Four of these carry the turning drum of a litter box, so we need 240,000 a year. The drum is smooth polypropylene, 502 mm across, and rests on them at 35 degrees to each side of its lowest line. Each runs on a fixed 4 mm steel pin in a fork that is 16.3 mm wide at its floor and 16.7 at the pin. The pin stands 265 mm from the drum's axis and 21 mm above the fork's floor. When a 10 kg cat leans on the drum's front edge, two of them take nearly everything, about 130 N each. The drum turns at 3 rpm, some 11,000 times out and back over its life. There is litter dust about, nobody will oil it, and it should run quietly.

The drum's radius and the pin's place leave a roller of 28 mm. I make it 16 mm wide, which spreads the load on the soft drum and keeps 0.2 mm free at each side of the fork.

Acetal runs dry on steel, so it needs no separate bush. The bore is 4.2 mm in the middle and opens to 4.4 at both ends, because each half of the mould draws its own core pin. So a new roller bears on the pin only near the middle. Over some 4 mm there, 130 / (4 x 4) is about 8 MPa, still far below the 60 MPa or so at which acetal yields. As the bore beds in, this falls toward 130 / (4 x 16), about 2 MPa.

A solid roller would sink as it cools and run out of round. I use a rim of about 2.5 mm and a hub, joined by a 2.4 mm web in the middle, with 1.2 mm radii at the web. The mould parts at mid-width, and the gate is on the web, 6.8 mm in from the ends, so no gate scar runs on the drum or rubs on the fork.

CAD program (build123d, mm):

```python
"""Roller."""

from math import cos, radians, tan
from build123d import *

DRAFT = 0.7
LEAN = tan(radians(DRAFT))
UP = (0, 0, 1)
DOWN = (0, 0, -1)
SIDES = (1, -1)
ROLLER_D = 28
ROLLER_W = 16
PIN_D = 4


def cut(*tools):
    add(list(tools), mode=Mode.SUBTRACT)


def cone(at, way, d0, d1, length):
    return Solid.make_cone(d0 / 2, d1 / 2, length, Plane(at, z_dir=way))


def peg(tip, way, d, length):
    """A drafted boss, d across at its tip, that grows along way to its root."""
    return cone(tip, way, d, d + 2 * length * LEAN, length)


def inside_corners(body, widest=120):
    """The edges at which two faces meet in a hollow corner, of so many degrees at most."""
    first, corners = {}, ShapeList()
    for face in body.faces():
        for edge in face.edges():
            normal = face.normal_at(edge.position_at(0.5))
            turn = normal.cross(other := first.setdefault(edge, normal))
            if normal.dot(other) < -cos(radians(widest)) and turn.dot(edge.tangent_at(0.5)) < 0:
                corners.append(edge)
    return corners


def turned(points, axis=Axis.X, angle=360):
    """A profile of (along, radius) turned about X or Z."""
    spots = [(a, 0, -r) if axis == Axis.X else (r, 0, a) for a, r in points]
    return Solid.revolve(Face(Wire.make_polygon(spots)), angle, axis)


def wheel_blank(d, w):
    """A rim and a hub on a middle web, along Z."""
    with BuildPart() as wheel:
        Cylinder(d / 2, w)
        chamfer(wheel.edges().filter_by(GeomType.CIRCLE), 0.8)
        for s in SIDES:
            cut(turned([(s * 1.2, 4.6), (s * w / 2, 4.4), (s * w / 2, d / 2 - 2.4), (s * 1.2, d / 2 - 2.6)], Axis.Z))
        cut(*[peg((0, 0, 0), way, PIN_D + 0.2, w / 2) for way in (UP, DOWN)])
    return wheel.part


with BuildPart() as roller:
    add(wheel_blank(ROLLER_D, ROLLER_W))
    fillet(inside_corners(roller.part), 1.2)  # half the web

result = roller.part
```
